- Bottom of a welded computer cabinet; carries its 110 kg on four castors and lets the cables in at the back.
- Datum: middle of the width, plane of the door's face (y 0), underside (z 0).
- Side walls stand on it with outer faces at x ±300, from y 40 to 638.5. Their front and back flanges reach in to x ±255.
- Castors, each with four M6 on a 48 square, at (±255, 80) and (±255, 578).
- Front, at y 40: door switch with M4 at x -190 and -150, z 21; a foam strip at z 3 to 13.
- Back, at y 638.5, all at z 60: M20 glands at x 200 and 140; M12 glands at x 10, -40, -85; sockets M16 at x 85 and -130, 12.7 at x -180.
- The back panel begins at z 100.
- 60 a year, indoors.

One folded sheet can be floor, door sill and cable entry, so I cut DC01 by laser and fold up a lip at front and back. It is welded to the walls and coated with them.

On uneven ground two castors on a diagonal may carry nearly everything, about 540 N each. The sheet is therefore 2.5 thick. The castor holes are 8.7, for clinch nuts, so the screws go in from below without a spanner inside.

Both lips are 509 wide and so fit between the walls' flanges. Reliefs at the ends of the bends let the plate run on under the walls to the full 600.

The front lip is 30 high, enough for the switch and the foam. The back lip is 110: it holds all eight entries in one row and rises 10 behind the lower edge of the back panel, which closes the gap. Entry holes are 0.4 over their threads.

The model, in FreeCAD:

```python
"""Cabinet floor."""

import FreeCAD as App
import Part
from FreeCAD import Vector

Y = Vector(0, 1, 0)
Z = Vector(0, 0, 1)
CLINCH_HOLE = {4: 5.4, 5: 6.4, 6: 8.7}
SHEET = 1.5


def grid(us, vs):
    return [(u, v) for u in us for v in vs]


def corners(width, height):
    return grid((-width / 2, width / 2), (-height / 2, height / 2))


CAB_W = 600
CAB_D = 640
CAB_FRONT, CAB_BACK = 40, CAB_D - SHEET  # faces of the welded body
JAMB_X = 255  # half the opening
FLOOR_T = 2.5
SILL_H = 30
GLAND_SILL_H = 110
CASTORS, CASTOR_SCREWS = grid((-255, 255), (80, 578)), corners(48, 48)
CAB_GLANDS, CAB_GLAND_Z = [(200, 20), (140, 20), (-40, 12), (10, 12), (-85, 12)], 60  # motor, mains, bed's earth, second mains earth, speed sensor
SILL_SOCKETS = {"Pickup": (-130, 16, 14, 12), "Sensor": (-180, 12.7, 14, 24), "Fence": (85, 16, 14, 12)}  # x, thread, length outside and inside
SWITCH_X, SWITCH_Z, SWITCH_SCREWS = -170, 21, (-20, 20)  # door switch


def drill(points, way, d, depth):
    """Cylinders to cut, one from each point along way."""
    return [Part.makeCylinder(d / 2, depth, Vector(*p), way) for p in points]


def folded(front_lip, back_lip, t):
    """A sheet with a lip up at the front and back, bent with an inside radius of t."""
    x = JAMB_X - 0.5
    front, back = CAB_FRONT + t, CAB_BACK - t
    line = [
        (CAB_FRONT, front_lip), (CAB_FRONT, 0), (CAB_BACK, 0), (CAB_BACK, back_lip),
        (back, back_lip), (back, t), (front, t), (front, front_lip),
    ]
    points = [Vector(-x, y, z) for y, z in line]
    sheet = Part.Face(Part.makePolygon(points + points[:1])).extrude(Vector(2 * x, 0, 0))
    for radius, ys, z in ((2 * t, (CAB_FRONT, CAB_BACK), 0), (t, (front, back), t)):
        bends = [e for e in sheet.Edges if any((e.CenterOfMass - Vector(0, y, z)).Length < 0.01 for y in ys)]
        sheet = sheet.makeFillet(radius, bends)
    return sheet


def cabinet_end(t, front_lip, back_lip):
    """A plate over the ends of both sides, with its face at z = 0 and lips between the jambs."""
    plate = Part.makeBox(CAB_W, CAB_BACK - CAB_FRONT, t, Vector(-CAB_W / 2, CAB_FRONT, 0))
    plate = plate.makeFillet(2 * SHEET, [e for e in plate.Edges if e.BoundBox.ZLength > t / 2])
    relief_x = JAMB_X + t - 0.5
    for y in (CAB_FRONT, CAB_BACK - 3 * t):  # bend reliefs
        plate = plate.cut(Part.makeBox(2 * relief_x, 3 * t, t, Vector(-relief_x, y, 0)))
    return plate.fuse(folded(front_lip, back_lip, t)).removeSplitter()


floor = cabinet_end(FLOOR_T, SILL_H, GLAND_SILL_H)
holes = drill([(x + u, y + v, 0) for x, y in CASTORS for u, v in CASTOR_SCREWS], Z, CLINCH_HOLE[6], FLOOR_T)
holes += drill([(SWITCH_X + x, CAB_FRONT, SWITCH_Z) for x in SWITCH_SCREWS], Y, CLINCH_HOLE[4], FLOOR_T)
for x, thread, *lengths in (*CAB_GLANDS, *SILL_SOCKETS.values()):
    holes += drill([(x, CAB_BACK, CAB_GLAND_Z)], -Y, thread + 0.4, FLOOR_T)
floor = floor.cut(Part.makeCompound(holes))

result = floor
Part.show(result)
```
